Please design the guide inside the main spring of a snap switch. The spring has an outside diameter of 32 mm, 4 mm wire and a free length of 141 mm.

Everything is measured from a fixed 8 mm pin. Your part rocks on it, 18° each way, between a shoulder and a clip 3.3 mm apart. The spring's lower end must bear on your part 13 mm from the pin's centre.

The upper end pushes a loose 3 mm seat, cut to suit your part, against a rivet on a moving crank. The rivet has an 8 mm neck, 4 mm long between 16 mm collars. Its centre is 147.8 mm from the pin at OFF and comes as near as 110 mm, and your part must guide it all the way. Spring force rises from 170 to 550 N.

The spring has to go in already compressed to its OFF length, held by a removable tool. Quantity is 1,200 a year, for a dry, greased mechanism.

A spring this slender, between two pivoting ends, would bow out sideways. It needs a core, and a flat strip will do: 3 mm thick to fit between shoulder and clip, and 22 mm wide inside the 24 mm coil.

At the pin the strip widens to a head of 34 mm, whose shoulders carry the spring 13 mm from the centre. The pin hole is 8.3 mm, and bearing pressure is 550 / (8 x 3) = 23 MPa. The spring's force passes through the seat to the rivet, so the long part of the strip only guides.

The far end is an open fork, 10 mm wide, that slides along the rivet's neck. It begins 103 mm from the pin, which leaves 3 mm beyond the neck at its nearest point. The tip, at 154 mm, still holds the neck at OFF.

Two notches in the edges, 2.5 mm deep, lie at the seat's outer face at OFF. A forked keeper pushed into them holds the spring compressed during assembly.

All of this is one laser-cut outline in S235, without bends, then zinc plated.

The model, in build123d:

```python
"""Guide rod. It rocks on the abutment and carries the main spring; its fork slides in the toggle rivet's neck."""

from math import cos, radians, sin
from build123d import *

PLATE = 3
BACK = 50
PAN = BACK + 25
BASE_H = 40
DECK = PAN + BASE_H
AXIS_Y, AXIS_H = 120, 39
AXIS_Z = DECK + AXIS_H
PLAY, FORK_PLAY = 0.3, 2
PAST_OFF = 67
TOGGLE_R = 50
TOGGLE_D = 16
ABUTMENT_Y, SPRING_FROM, GUIDE_W, GUIDE_L = -160, 13, 22, 154
RIVET_D = 8
LEVER_HOLE = RIVET_D + PLAY


def polar(r, angle):
    return r * cos(radians(angle)), r * sin(radians(angle))


TOGGLE = Vector(AXIS_Y, AXIS_Z) + polar(-TOGGLE_R, PAST_OFF)
REACH = TOGGLE - (AXIS_Y + ABUTMENT_Y, AXIS_Z)

seat, fork = REACH.length - TOGGLE_D / 2, RIVET_D + FORK_PLAY
with BuildPart() as rod:
    with BuildSketch():
        RectangleRounded(2 * SPRING_FROM, GUIDE_W + 12, 1.5)
        RectangleRounded(GUIDE_L, GUIDE_W, 4, align=(Align.MIN, Align.CENTER))
        SlotCenterPoint((GUIDE_L, 0), (-ABUTMENT_Y - TOGGLE_R - 2, 0), fork, mode=Mode.SUBTRACT)
        Circle(LEVER_HOLE / 2, mode=Mode.SUBTRACT)
        with Locations((seat, 0)), GridLocations(0, GUIDE_W, 1, 2):
            RectangleRounded(3, 5, 0.5, mode=Mode.SUBTRACT)  # a forked keeper here holds the spring compressed during assembly
    extrude(amount=PLATE / 2, both=True)

result = rod.part
```
